This part closes one end of a belt slide's base and holds the block with the idler pulley, which hangs inside the base. All positions are (across from the middle, up from the underside), in mm.

- Base end: 80 wide; M4 threads at (±35.75, 37.5) and (±34, 6.5); 3 mm dowels at (±32.5, 13), standing out 5.
- Idler block: 48 wide; M4 threads at (±19, 14) and (±19, 58); 3 mm dowels at (±11, 16), standing out 5.
- Nut slots in both sides of the base, 6 high and 5.2 deep, centred at 19. Nuts must still go in with this part fitted.

The belt pulls the block into the base with up to 410 N at height 44.5. An overrun pushes it outward with 1.7 kN at height 47. A tool sweeps past at height 71. Dry indoor use, 1,000 a year.

The overrun decides the thickness. About the bottom edge, 1.7 kN at 47 mm puts about 1.03 kN on each upper base screw. The lever from the block's edge to that screw is 11.75 mm, so the bending is 12.1 N m. Spread over some 30 mm of a 5 mm plate, that is about 97 N/mm², well under the 240 that 6061-T6 bears. Five millimetres also covers the dowels' full length.

The outline is flat and has notches, so it is laser cut. The round holes are then drilled, those for dowels are reamed, and the dowel slots are milled, because a laser edge won't locate a dowel. In each pair one dowel has a round hole and the other a slot, 0.6 longer across, so that small errors in spacing don't jam.

Notches 8 high and 6.5 deep let the nuts into both slots. The top ends at 67, 4 below the tool.

The part in CadQuery (millimetres):

```python
"""Idler plate."""

import cadquery as cq

CLEAR = {3: 3.4, 4: 4.5, 5: 5.5}  # clearance holes
DOWEL_D = 3
DOWEL_FREE = DOWEL_D + 0.03
DOWEL_SLOT = DOWEL_FREE + 0.6  # for the second dowel of a jig-drilled pair
EDGE = 0.4  # broken edges
BASE_W = 80
WALL_OUT = 39
SLOT_Z = 19
END_UPPER, END_LOWER, END_DOWEL = (35.75, 37.5), (34, 6.5), (32.5, 13)  # y and z in the base's ends
IDLER_SCREWS = [(y, z) for y in (-19, 19) for z in (14, 58)]
IDLER_DOWELS = [(y, 16) for y in (-11, 11)]
PLATE_T, PLATE_H, PLATE_HEAD_W, PLATE_CORNER = 5, 67, 69, 3
PLATE_SHOULDER, PLATE_ROUND = 45.5, 2
NOTCH_H, NOTCH_DEEP = 8, 6.5  # lets the slot nuts in
SIDES = (-1, 1)
END_UPPERS, END_LOWERS, END_DOWELS = [[(s * y, z) for s in SIDES] for y, z in (END_UPPER, END_LOWER, END_DOWEL)]
END_SCREWS = END_UPPERS + END_LOWERS


def both_sides(half):
    """An outline that is symmetric about its upright axis, from its right half, foot first."""
    return half + [(-p[0], *p[1:]) for p in reversed(half)]


def idler_plate_outline():
    """Corners (y, z) or (y, z, radius)."""
    y, head, r, c = BASE_W / 2, PLATE_HEAD_W / 2, PLATE_ROUND, PLATE_CORNER
    low, high = SLOT_Z - NOTCH_H / 2, SLOT_Z + NOTCH_H / 2
    return both_sides([
        (y, 0, r / 2), (y, low), (y - NOTCH_DEEP, low, r), (y - NOTCH_DEEP, high, r), (WALL_OUT, high),
        (WALL_OUT, PLATE_SHOULDER, r), (head, PLATE_SHOULDER, r), (head, PLATE_H - c), (head - c, PLATE_H),
    ])


corners = idler_plate_outline()
plate = cq.Workplane("YZ").polyline([c[:2] for c in corners]).close().extrude(-PLATE_T)
for y, z, r in [c for c in corners if len(c) > 2]:
    plate = plate.edges(cq.selectors.NearestToPointSelector((-PLATE_T / 2, y, z))).fillet(r)
plate = plate.faces("<X or >X").edges().chamfer(EDGE)

plate = (
    plate.copyWorkplane(cq.Workplane("YZ"))
    .pushPoints(END_SCREWS + IDLER_SCREWS)
    .hole(CLEAR[4])
)
for first, second in (END_DOWELS, IDLER_DOWELS):
    plate = plate.copyWorkplane(cq.Workplane("YZ")).pushPoints([first]).hole(DOWEL_FREE)
    plate = (
        plate.copyWorkplane(cq.Workplane("YZ"))
        .pushPoints([second])
        .slot2D(DOWEL_SLOT, DOWEL_FREE)
        .cutBlind(-PLATE_T)
    )

result = plate
```
